This plate carries the two guide rails of a robot's lift. Its datum is the middle of its back face.

**Rails:** 28 mm wide and 940 mm long, upright at ±145 mm. Each has twelve M8 screws at 80 mm pitch, which reach 11 mm past the rail's foot.

**Mast:** the plate stands between a foot and a top plate, 949 mm apart. Two 12 mm side plates meet its front face, centred at ±196 mm.

**Switches:** two M18 x 1 proximity switches look forward, 85 mm to one side, at -438.5 and +439.5 mm.

Each of the four guide blocks pushes or pulls with up to 6.1 kN. A ball screw stands on the same foot, and rails and screw must run parallel within about 0.3 mm a metre. We build 100 a year.

Parallelism decides this part. Both rail seats, the lands for the side plates and the lower edge are milled in one set-up, so they share one reference. The plate is laser-cut S235, and 404 x 949 x 25 mm once milled.

- The rail seats are 2 mm deep and 28.2 mm wide. Each rail bears against the inner shoulder, and the 0.2 mm of play lies outside.
- The 25 mm thickness also serves the lower edge. It takes four M8 threads and two 10 mm dowels, with 7.5 mm of metal on each side of a dowel.
- Ten M6 screws on each side pull the lands against the side plates, which stiffen the plate against the blocks' pull.
- A 130 x 640 mm window between the rails saves 16 kg.
- The switches screw directly into M18 threads.

Six plain holes hold the plate on the mill.

The part in CadQuery (millimetres):

```python
"""Rail plate. y is up, and z = 0 lies on its back face; the rails lie in the two seats of its +z face. These, the lands for the sides and its lower edge are milled in one set-up."""

import cadquery as cq

BEAM_H = 100
BEAM_Z = 100
DECK_H = 100
DECK_T = 5
DECK_Z = BEAM_Z + BEAM_H + DECK_H + DECK_T
SENSOR_M = 18
SHEET = 2
CAB_TOP = 1285
STROKE = 650
MAST_FOOT_T = 20
MAST_TOP_T = 10
MAST_Z0, MAST_Z1 = DECK_Z + MAST_FOOT_T, CAB_TOP - SHEET - MAST_TOP_T
BUFFER_H = 20
FACING = 1  # is milled off the foot where the plate stands, so the plate reaches that much lower
MAST_SEAT_Z = MAST_Z0 - FACING
MAST_DOWEL = (10, 24)
MAST_DOWEL_Y = 115
CARRIAGE_Z0, CARRIAGE_Z1 = MAST_Z0 + BUFFER_H, MAST_Z1 - BUFFER_H - STROKE
RAIL_Y = 145
RAIL_W = 28
RAIL_PITCH = 80
RAIL_HOLES = 12
RAIL_SEAT = 2
RAIL_THREAD = 15
RAIL_Z = (MAST_SEAT_Z + MAST_Z1) / 2
RAIL_PLATE_W = 404
RAIL_PLATE_T = 25
MAST_SIDE_T = 12
MAST_SIDE_Y, SIDE_LAND = (RAIL_PLATE_W - MAST_SIDE_T) / 2, MAST_SIDE_T + 2
RAIL_PLATE_HOLES = [(x, y) for x in (-100, 100) for y in (-380, 0, 380)]  # they hold it on the mill
RAIL_PLATE_SCREWS = [100 * (k - 4.5) for k in range(10)]  # they draw its milled lands on to the sides' milled front edges
PLATE_FOOT_SCREWS = (-175, -30, 30, 175)
MAST_TOP_SCREWS = (-90, 90)
LIMIT_Y = 85
LIMIT_Z = (CARRIAGE_Z0 + 15, CARRIAGE_Z1 + STROKE - 15)
PITCH = {3: 0.5, 4: 0.7, 5: 0.8, 6: 1, 8: 1.25, 10: 1.5, 12: 1.75, 14: 2, 18: 1, 20: 2.5, 22: 1.5, 25: 1.5}
CLEAR = {3: 3.4, 4: 4.5, 5: 5.5, 6: 6.6, 8: 9, 10: 11, 12: 13.5, 14: 15.5}


def drill(body, face, points, d, depth=None):
    return body.copyWorkplane(face).pushPoints(points).hole(d, depth)


def tap(body, face, points, m, depth):
    """A blind thread, with the tap drill three pitches deeper."""
    body = drill(body, face, points, m, depth)
    return drill(body, face, points, m - PITCH[m], depth + 3 * PITCH[m])


MAST_H = MAST_Z1 - MAST_SEAT_Z
RAIL_SCREWS = [(k - (RAIL_HOLES - 1) / 2) * RAIL_PITCH for k in range(RAIL_HOLES)]

t = RAIL_PLATE_T
front = cq.Workplane("XY", origin=(0, 0, t))
seat = cq.Workplane("XY", origin=(0, 0, t - RAIL_SEAT))
foot = cq.Workplane("XZ", origin=(0, -MAST_H / 2, t / 2))
top = cq.Workplane("ZX", origin=(0, MAST_H / 2, t / 2))  # its local y runs along x

window = cq.Workplane("XY").rect(130, 640).extrude(t).edges("|Z").fillet(30)
plate = (
    cq.Workplane("XY")
    .rect(RAIL_PLATE_W, MAST_H)
    .extrude(t)
    .cut(window)
    .copyWorkplane(front)
    .pushPoints([(s * (RAIL_Y + 0.1), 0) for s in (-1, 1)])
    .rect(RAIL_W + 0.2, MAST_H)
    .cutBlind(-RAIL_SEAT)
    .copyWorkplane(front)
    .pushPoints([(s * (RAIL_PLATE_W - SIDE_LAND) / 2, 0) for s in (-1, 1)])
    .rect(SIDE_LAND, MAST_H)
    .cutBlind(-RAIL_SEAT)
)
plate = tap(plate, seat, [(s * RAIL_Y, z) for s in (-1, 1) for z in RAIL_SCREWS], 8, RAIL_THREAD)
plate = drill(plate, front, [(s * MAST_SIDE_Y, z) for s in (-1, 1) for z in RAIL_PLATE_SCREWS], CLEAR[6])
plate = tap(plate, foot, [(y, 0) for y in PLATE_FOOT_SCREWS], 8, 22)
plate = drill(plate, foot, [(s * MAST_DOWEL_Y, 0) for s in (-1, 1)], MAST_DOWEL[0], MAST_DOWEL[1] / 2)
plate = drill(plate, front, [(LIMIT_Y, z - RAIL_Z) for z in LIMIT_Z], SENSOR_M)
plate = drill(plate, front, RAIL_PLATE_HOLES, CLEAR[6])
plate = tap(plate, top, [(0, y) for y in MAST_TOP_SCREWS], 6, 12)

result = plate
```
